Inside a cabinet's corner, two rails meet a post, and one piece must lock all three together. There are eight such corners in a cabinet, 200 a year.

Seen from above, with the cabinet's outer corner as datum and both axes pointing inward, the rails' inner faces lie at 40 mm and start 80 mm from the corner. The post's face runs at 45° between (80, 40) and (40, 80). The rails are 80 mm high. Each has two horizontal slots, 20 mm above and below mid-height; the post has one vertical slot in the middle of its face. All slots take M8 nuts.

Somebody pushing the cabinet with 300 N at table height puts 26 N m into each corner, in the plane of the rail. It is fitted from inside the cabinet with a hex key. Indoor air, some oil mist.

The three faces differ by 45° each, so a flat strip with two 45° bends touches all of them. I cut it by laser from 5 mm S235, bend it and zinc plate it. A milled block would do no more and waste most of its metal.

The strip is 76 mm high, which keeps it inside the 80 mm rails. Six 9 mm holes take M8 screws, two per face and 40 mm apart in height. The pair on a rail resists the 26 N m with about 650 N per screw. In its own plane the strip has a section modulus of about 3,850 mm³ through the holes, so it sees about 7 MPa on the rail. Past the 45° bend, 26 × sin 45° = 18 N m of that moment twists the strip: 3 × 18,400 / (58 × 5²) gives about 38 MPa of shear through the holes, where S235 yields at about 135 MPa.

Each leg runs 48 mm along its rail, with the holes 28 mm from the bend. That leaves the screw heads clear of the 6 mm inside radius and within reach of the key.

The model, in CadQuery:

```python
"""Corner bracket. The origin is the cabinet's outer corner, at the rails' mid-height. X and Y point out of the cabinet, so the brief's distances are negative here."""

import math
import cadquery as cq

MODULE = 40
POST_R = 80
BRACKET_T, BRACKET_R, BRACKET_H, BRACKET_LEG, BRACKET_SCREW = 5, 6, 76, 48, 28
CLEARANCE = {2: 2.4, 3: 3.4, 4: 4.5, 5: 5.5, 6: 6.6, 8: 9}

POST_LINE = POST_R - MODULE / 2


def bracket_spots(lift):
    """The screws of a corner bracket, two into each rail and two into the post, in the corner's frame."""
    along, middle = -POST_R - BRACKET_SCREW, -POST_LINE - lift / math.sqrt(2)
    return [
        cq.Plane((along, -MODULE - lift, 0), (0, 0, 1), (0, -1, 0)),
        cq.Plane((middle, middle, 0), (0, 0, 1), (-1, -1, 0)),
        cq.Plane((-MODULE - lift, along, 0), (0, 0, 1), (-1, 0, 0)),
    ]


def upright_edges(u, v):
    """The upright edges at a corner of the profile and at its mirror image."""
    return cq.selectors.NearestToPointSelector((u, v, 0)) + cq.selectors.NearestToPointSelector((v, u, 0))


def make_corner_bracket():
    shift, end = BRACKET_T * math.tan(math.radians(22.5)), -POST_R - BRACKET_LEG
    outer = [(end, -MODULE), (-POST_R, -MODULE)]
    inner = [(-POST_R - shift, -MODULE - BRACKET_T), (end, -MODULE - BRACKET_T)]
    swap = lambda points: [(v, u) for u, v in reversed(points)]
    bracket = (
        cq.Workplane("XY")
        .polyline(outer + swap(outer) + swap(inner) + inner)
        .close()
        .extrude(BRACKET_H / 2, both=True)
        .edges(upright_edges(*outer[1]))
        .fillet(BRACKET_R + BRACKET_T)
        .edges(upright_edges(*inner[0]))
        .fillet(BRACKET_R)
    )
    for spot in bracket_spots(BRACKET_T):
        bracket = (
            bracket.copyWorkplane(cq.Workplane(spot))
            .pushPoints([(-MODULE / 2, 0), (MODULE / 2, 0)])
            .hole(CLEARANCE[8])
        )
    return bracket


result = make_corner_bracket()
```
